- Holds the liquid and the floating card of a boat's compass.
- Datum: the two level swing axes cross at height 0 on the bowl's own axis.
- Card: radius 48 at height 9. Its magnets hang to height -15 at radius 26. It tilts 9 degrees about a point at height 13.5.
- A 1 mm marker wire runs down inside the wall, out to radius 51. It enters forward at height 13.
- Rings fit round the outside at top and bottom, so stay within radius 54. The top ring's shoulder is at height 15.
- An expansion chamber fills the space from -25 to -20 and must share the liquid.
- The card's post has a 5 mm spigot. The filler's is 7.5 mm, at height 0, 45 degrees from the side supports.
- Two side supports carry 17 N between them, 8.5 N each, 67 mm out.
- 0.2 bar inside; the card must show up clearly. 300 a year.

Depth comes from the tilting card: at 9 degrees the magnets' corners sink to about -18.7, so the floor's upper face is at -19. The inside radius of 52 clears the marker wire by 1 mm.

A plain cup suits spinning, in 1 mm soft brass C260, with a 2.5 mm inside corner and an open top that ends on the ring's shoulder at 15. Brass also takes the solder for rings, supports and spigots. Pressure hardly loads the wall: 0.02 × 52 / 1 is about 1 MPa.

Two 3 mm holes in the floor, at radius 25, pass liquid to the expansion chamber. They also put equal pressure on both faces of the floor, so it can stay flat and thin. Holes for post, filler and wire have 0.05 mm of solder room all round. The inside is painted white, as a bright ground for the card.

The model, in FreeCAD:

```python
"""Bowl."""

import math

import FreeCAD as App
import Part
from FreeCAD import Vector

GAP = 0.05
SPIGOT_D = 7.5
RIM_T = 5
RIM_SKIRT_R = 55
BOWL_IN, BOWL_T, BOWL_TOP, FLOOR_Z, BOWL_CORNER = 52, 1, 15, -19, 2.5
BOWL_R = BOWL_IN + BOWL_T
FILLER_AT = 45
PASSAGE_R = 25
PASSAGE_D = 3
LUBBER_D = 1
LUBBER_Z = 13
POST_D = 5

corner_x = BOWL_IN - BOWL_CORNER
corner_z = FLOOR_Z + BOWL_CORNER
mid_in = BOWL_CORNER * math.sqrt(0.5)
mid_out = (BOWL_CORNER + BOWL_T) * math.sqrt(0.5)

p1 = Vector(0, 0, FLOOR_Z)
p2 = Vector(corner_x, 0, FLOOR_Z)
p3 = Vector(BOWL_IN, 0, corner_z)
p4 = Vector(BOWL_IN, 0, BOWL_TOP)
p5 = Vector(BOWL_R, 0, BOWL_TOP)
p6 = Vector(BOWL_R, 0, corner_z)
p7 = Vector(corner_x, 0, FLOOR_Z - BOWL_T)
p8 = Vector(0, 0, FLOOR_Z - BOWL_T)

profile = Part.Wire([
    Part.LineSegment(p1, p2).toShape(),
    Part.Arc(p2, Vector(corner_x + mid_in, 0, corner_z - mid_in), p3).toShape(),
    Part.LineSegment(p3, p4).toShape(),
    Part.LineSegment(p4, p5).toShape(),
    Part.LineSegment(p5, p6).toShape(),
    Part.Arc(p6, Vector(corner_x + mid_out, 0, corner_z - mid_out), p7).toShape(),
    Part.LineSegment(p7, p8).toShape(),
    Part.LineSegment(p8, p1).toShape(),
])
bowl = Part.Face(profile).revolve(Vector(0, 0, 0), Vector(0, 0, 1), 360)

floor = FLOOR_Z - 2 * BOWL_T
post = Part.makeCylinder(POST_D / 2 + GAP, 4 * BOWL_T, Vector(0, 0, floor))
passages = [  # to the expansion chamber
    Part.makeCylinder(PASSAGE_D / 2, 4 * BOWL_T, Vector(x, 0, floor))
    for x in (PASSAGE_R, -PASSAGE_R)
]
lubber = Part.makeCylinder(
    LUBBER_D / 2 + GAP, RIM_T, Vector(0, RIM_SKIRT_R, LUBBER_Z), Vector(0, -1, 0)
)
filler = Part.makeCylinder(
    SPIGOT_D / 2 + GAP, 4 * BOWL_T, Vector(BOWL_R - 3 * BOWL_T, 0, 0), Vector(1, 0, 0)
)
filler.rotate(Vector(0, 0, 0), Vector(0, 0, 1), FILLER_AT)

result = bowl.cut([post, *passages, lubber, filler])
Part.show(result)
```
